This is the mounting face of a stepping motor with a 20 x 20 mm frame, and it also anchors the screws that hold the motor together. Measured rearward from the mounting face, a housing bears on its back at 3 mm and the stator begins at 8 mm. The housing's 14.98 mm nose slides through the centre, and its four windows, on a 14.4 mm square, admit anchors up to 2.6 mm radially by 3.7 mm across. Four M1.6 screws come through the stator on that square, and their tips stop at 5 mm. The user's four M2 screws enter 2.5 mm from the front on a 16 mm square, and one that is too long must not push on the housing, which has 2.8 mm sockets, 0.75 mm deep, behind them. The shaft's tip, 15.5 mm in front, takes 18 N sideways. Indoor use; 100,000 a year.

The anchors have to grow out of a thin plate, so I die-cast plate and lugs together in A380, then machine the face, bore and threads and tumble the part. Each lug is 2.5 x 3.6 mm at the plate and 4.85 mm long. It ends 0.15 mm short of the stator, so the screws squeeze the housing and not the lug. Its M1.6 thread is 3.6 mm deep, and 2.85 mm of it is engaged.

The M2 holes are drilled 3.2 mm deep, which is more than the 3 mm plate. A 2.4 mm pad, 0.6 mm high, closes each one at the back with a 0.4 mm floor. A long screw stops at the end of the thread, 2.6 mm deep, and can't reach the housing. The two sets of holes overlap in plan, so I stop the lug's drilling 0.5 mm short of the mounting hole. Both drillings must end flat, as drawn: the usual 118 degree point on the M2 holes' 1.6 mm drill would reach 0.48 mm deeper and pierce the floor. The 15 mm bore is machined to H7, which lets the nose slide with 0.02 to 0.04 mm of play. The sides have 1 degree of draft and R2 corners. The lugs have 1 degree too, because straight ones would drag in the die over their whole length. They narrow to 2.33 x 3.43 mm at the tip, which still leaves 0.37 mm of wall beside the M1.6 thread.

CAD program (FreeCAD, mm):

```python
"""Flange. The bright front cap, with the mounting threads in its face and the tie screws' threads in its lugs; its back is z = 0."""

import math

import FreeCAD as App
import Part
from FreeCAD import Vector

FRAME = 20
EDGE, LEAD_IN = 0.2, 0.3
MOUNT_SQUARE = 16
PILOT_D = 15
M2, M2_PITCH = 2, 0.4
MOUNT_THREAD, MOUNT_DRILLED = 2.6, 3.2  # blind, so that a screw that is too long bottoms in the flange
MOUTH_D, MOUTH_ANGLE = 2.8, 90
FLANGE_T, FLANGE_R = 3, 2
STACK_Y = 8
BELL_L = STACK_Y - FLANGE_T
OUTER_DRAFT = 1
TIE_D = 1.6
TIE_PITCH = 0.35
TIE_SQUARE = 14.4
TIE_R = math.hypot(TIE_SQUARE, TIE_SQUARE) / 2
LUG_T, LUG_W, LUG_H = 2.5, 3.6, BELL_L - 0.15
TIE_THREAD, TIE_DRILLED = 3.6, 4.15
BLIND_D, BLIND_H = 2.4, 0.6  # a pad on the flange's back closes each mounting hole

DOWN = Vector(0, 0, -1)
TOL = 1e-3


def frame_wire(inset, z):
    """The frame's rounded square, drawn in by inset."""
    a = FRAME / 2 - inset
    r = FLANGE_R - inset
    c = a - r
    m = c + r * math.sqrt(0.5)
    edges = []
    for i in range(4):
        turn = App.Rotation(Vector(0, 0, 1), 90 * i)
        p = [turn.multVec(Vector(x, y, z)) for x, y in ((a, -c), (a, c), (m, m), (c, a))]
        edges.append(Part.LineSegment(p[0], p[1]).toShape())
        edges.append(Part.Arc(p[1], p[2], p[3]).toShape())
    return Part.Wire(edges)


def lug_wire(inset, z):
    """A lug's slot on the x axis, drawn in by inset."""
    r = LUG_T / 2 - inset
    h = (LUG_W - LUG_T) / 2
    p1, p2 = Vector(TIE_R + r, -h, z), Vector(TIE_R + r, h, z)
    p3, p4 = Vector(TIE_R - r, h, z), Vector(TIE_R - r, -h, z)
    return Part.Wire([
        Part.LineSegment(p1, p2).toShape(),
        Part.Arc(p2, Vector(TIE_R, h + r, z), p3).toShape(),
        Part.LineSegment(p3, p4).toShape(),
        Part.Arc(p4, Vector(TIE_R, -h - r, z), p1).toShape(),
    ])


def square(side, z):
    """The four corners of a centred square."""
    return [Vector(x * side / 2, y * side / 2, z) for x in (-1, 1) for y in (-1, 1)]


draft = math.tan(math.radians(OUTER_DRAFT))

flange = Part.makeLoft([frame_wire(0, 0), frame_wire(FLANGE_T * draft, FLANGE_T)], True, True)
flange = flange.cut(Part.makeCylinder(PILOT_D / 2, FLANGE_T + 2, Vector(0, 0, -1)))
flange = flange.makeChamfer(EDGE, [e for e in flange.Edges if abs(e.CenterOfMass.z - FLANGE_T) < TOL])
pilot_back = [
    e for e in flange.Edges
    if isinstance(e.Curve, Part.Circle)
    and abs(e.CenterOfMass.z) < TOL
    and abs(e.Curve.Radius - PILOT_D / 2) < TOL
]
flange = flange.makeChamfer(LEAD_IN, pilot_back)

lug = Part.makeLoft([lug_wire(0, 0), lug_wire(LUG_H * draft, -LUG_H)], True, True)
lug = lug.makeChamfer(EDGE, [e for e in lug.Edges if abs(e.CenterOfMass.z + LUG_H) < TOL])
lugs = [lug.rotated(Vector(0, 0, 0), Vector(0, 0, 1), 45 + 90 * i) for i in range(4)]
flange = flange.multiFuse(lugs).removeSplitter()

pads = [Part.makeCylinder(BLIND_D / 2, BLIND_H, p) for p in square(MOUNT_SQUARE, -BLIND_H)]
flange = flange.multiFuse(pads).removeSplitter()

mouth_h = MOUTH_D / 2 / math.tan(math.radians(MOUTH_ANGLE / 2))
for p in square(MOUNT_SQUARE, FLANGE_T):
    flange = flange.cut(Part.makeCylinder((M2 - M2_PITCH) / 2, MOUNT_DRILLED, p, DOWN))
    flange = flange.cut(Part.makeCylinder(M2 / 2, MOUNT_THREAD, p, DOWN))
    flange = flange.cut(Part.makeCone(MOUTH_D / 2, 0, mouth_h, p, DOWN))

for p in square(TIE_SQUARE, -LUG_H):
    flange = flange.cut(Part.makeCylinder((TIE_D - TIE_PITCH) / 2, TIE_DRILLED, p))
    flange = flange.cut(Part.makeCylinder(TIE_D / 2, TIE_THREAD, p))

result = flange.removeSplitter()
Part.show(result)
```
